- Job: outboard support for the pin that stops a rope leaving a carriage wheel.
- Datum: the wheel's axle, at the outer face of a 26 mm spacer ring against which this part is clamped.
- The 20 mm axle stands 5.5 mm out of that face. A 36 mm cap with an M8 screw in the axle's end clamps the part against the spacer.
- The pin lies 97 mm below the axle. It has a 10 mm shoulder that ends at the datum face, then an M8 thread with a nut outside.
- The wheel, 165 mm across, turns inboard. Its hub comes within 1.5 mm of the datum face.
- Load: if one rope breaks, the pin's outer end presses with about 510 N, straight down.
- Outdoors. Eight a year.

Clamping decides the thickness. The axle stands out 5.5 mm, so a 6 mm plate is just proud of it and the cap grips the plate instead of the axle's end. The part stays flat, because the hub runs 1.5 mm behind it.

6061-T6 plate is laser cut, and the pin's hole is then tapped M8. Screwed into the plate and locked by its nut, the pin draws its shoulder square against the face. 510 N on 8 x 6 mm of thread is 11 MPa.

The outline is rounded over the axle, widens to about 102 mm below it and narrows to a short toe under the pin. Two slanting slots of 34 x 12 mm lighten it. The web between them is still nearly 18 mm wide, and would carry the whole load at 5 MPa. The axle's hole is 20.4 mm, so the plate slips on by hand.

CAD program (build123d, mm):

```python
"""Keeper plate."""

from build123d import *

KEEPER_DROP = 97
KEEPER_T = 6
KEEPER_HUB_R = 25
KEEPER_KNEE = (52, -46)
KEEPER_TOE = (14, -110)
KEEPER_SLOT = (22, -58, 34, 12, 50)  # x, y, length, width, angle
DOWN = (Align.CENTER, Align.CENTER, Align.MAX)


def drill(places, d, depth):
    with Locations(*places):
        Cylinder(d / 2, depth, align=DOWN, mode=Mode.SUBTRACT)


def rounded(corners):
    """A flat outline of (x, y) or (x, y, corner radius)."""
    with BuildSketch() as sketch:
        Polygon(*[c[:2] for c in corners], align=None)
        for c in corners:
            if len(c) > 2:
                fillet(sketch.vertices().sort_by_distance((*c[:2], 0))[0], c[2])
    return sketch.sketch


x, y, length, width, angle = KEEPER_SLOT
with BuildPart() as part:
    with BuildSketch():
        add(rounded([(0, 50, KEEPER_HUB_R), (-KEEPER_KNEE[0], KEEPER_KNEE[1], 6), (-KEEPER_TOE[0], KEEPER_TOE[1], 6), (*KEEPER_TOE, 6), (*KEEPER_KNEE, 6)]))
        Circle(10.2, mode=Mode.SUBTRACT)
        with Locations(Pos(x, y) * Rot(0, 0, angle), Pos(-x, y) * Rot(0, 0, -angle)):
            SlotOverall(length, width, mode=Mode.SUBTRACT)
    extrude(amount=KEEPER_T)
    drill([Pos(0, -KEEPER_DROP, KEEPER_T)], 8, KEEPER_T)

result = part.part
```
